Three brass gas pipes, 22 mm in diameter, lie level one above the other against the face of an upright steel post. Their axes are 57 mm apart. Design the piece that holds all three to the post; two posts a machine, 120 pieces a year.

The post is a 40 mm square tube with a 5 mm wall, and can be drilled and tapped between the pipes. Along the pipes there is 18 mm of room to each side of the post's centre line before a plug or an elbow is in the way. In front, a drag chain passes 77 mm from the pipes.

Each pipe carries a valve and hoses that may tug with about 50 N. The machine shakes as it travels. Pipes are taken out for leak repairs, so they mustn't be scored, and one person should be able to refit them. Ordinary hall temperature.

One comb across all three pipes needs only two screws, and one person can hold it while driving them.

Its pockets have the pipes' 22 mm diameter but are only 9 mm deep, so the comb stops 2 mm short of the pipes' axes. It therefore lifts straight on and off. A gap of 13 mm to the post remains, so the screws always press on the pipes and never on the post.

The screws pass through 5.5 mm holes midway between the pipes, where 35 mm of material stands. The comb is 146 mm long, with 5 mm outside the end pockets, and 20 mm deep, with 11 mm behind each pocket. At 19 mm thick it uses about half of the room along the pipes.

Acetal won't score brass, and it gives enough to reach all three pipes, though not evenly: the comb bends, and the middle pipe gets about three times the press of each outer one. With the screws at 1 N m, about 1000 N each, an outer pipe still gets about 400 N. At a friction of 0.15 on comb and post, that holds 120 N at each post against the tug of 50 N. The profile is routed from sheet, since a laser would taper and burn acetal this thick; only the screw holes are drilled.

The model, in CadQuery:

```python
"""Pipe clamp. A comb that holds the three pipes against a post.

x points up the post, y away from it, z along the pipes. The origin is on the middle pipe's axis, at one side of the comb.
"""

import cadquery as cq

T19 = 19.05
CLEAR = {3: 3.4, 4: 4.5, 5: 5.5, 6: 6.6, 8: 9, 10: 11, 12: 13.5}  # ISO 273 medium
PIPE_D = 22
PIPE_ROWS = (1484, 1427, 1370)
PIPE_CLAMP_L = 146
PIPE_CLAMP_T = 20

PIPE_CLAMP_SCREWS = [(a + b) / 2 for a, b in zip(PIPE_ROWS, PIPE_ROWS[1:])]

body = (
    cq.Workplane("XY")
    .box(PIPE_CLAMP_L, PIPE_CLAMP_T, T19, centered=(True, False, False))
    .translate((0, 2, 0))
)
pipes = (
    cq.Workplane("XY")
    .pushPoints([(z - PIPE_ROWS[1], 0) for z in PIPE_ROWS])
    .circle(PIPE_D / 2)
    .extrude(T19)
)
screws = (
    cq.Workplane("XZ", origin=(0, 2, T19 / 2))
    .pushPoints([(z - PIPE_ROWS[1], 0) for z in PIPE_CLAMP_SCREWS])
    .circle(CLEAR[5] / 2)
    .extrude(-PIPE_CLAMP_T)
)

result = body.cut(pipes).cut(screws)
```
